This axle carries a small rope pulley on a worn leg frame and also holds a rope guard.

Measured both ways from the pulley's middle:
- The pulley turns on two plain polymer bushes with a 4.04 mm bore.
- A fork holds the axle in 4 mm holes, from 5 to 8 mm out on each side.
- The guard's legs hang on it from 8.2 to 9.7 mm out.
- Neither fork nor guard retains the axle endways. It must come out with hand tools to change the pulley.
- Rope load is up to 260 N, across the axle.
- The pulley swings back and forth with every step, unlubricated, near sweat.
- Quantity: 20 a year.

Plain polymer bushes need a smooth, round shaft, so the axle is turned from 303 stainless and then ground to 3.99 mm. The steel needs no coating against sweat, which would alter the fit.

Each end has a groove for an E-clip, starting 9.8 mm from the middle, just outside the guard's legs. The groove is 0.65 mm wide and 3.2 mm across at its root. Two clips keep axle and guard in place, and either one comes off with a small screwdriver. A total length of 24 mm leaves 1.55 mm of metal beyond each groove, and the ends are chamfered 0.3 mm to enter the bushes.

Taken as a beam between the middles of the fork's cheeks, 13 mm apart, it sees 260 × 13/4 = 0.85 N·m. On 6.2 mm³ that is about 136 MPa. The grooves lie outside this span.

The part in FreeCAD (millimetres):

```python
"""Pulley axle."""

import FreeCAD as App
import Part
from FreeCAD import Vector

PULLEY_AXLE_D, PULLEY_AXLE_L, PULLEY_CLIP_X, PULLEY_GROOVE = 4, 24, 9.8, (3.2, 0.65)  # groove for an E-clip DIN 6799
PULLEY_AXLE_PLAY = 0.01


def turned(*points):
    """A solid of revolution about z from its (radius, z) outline."""
    outline = [Vector(x, 0, z) for x, z in points]
    face = Part.Face(Part.makePolygon(outline + outline[:1]))
    return face.revolve(Vector(0, 0, 0), Vector(0, 0, 1), 360)


r, end, core, far = (PULLEY_AXLE_D - PULLEY_AXLE_PLAY) / 2, PULLEY_AXLE_L / 2, PULLEY_GROOVE[0] / 2, PULLEY_CLIP_X + PULLEY_GROOVE[1]
half = [(r, PULLEY_CLIP_X), (core, PULLEY_CLIP_X), (core, far), (r, far), (r, end - 0.3), (r - 0.3, end), (0, end)]

result = turned(*half, *((x, -z) for x, z in reversed(half)))
Part.show(result)
```
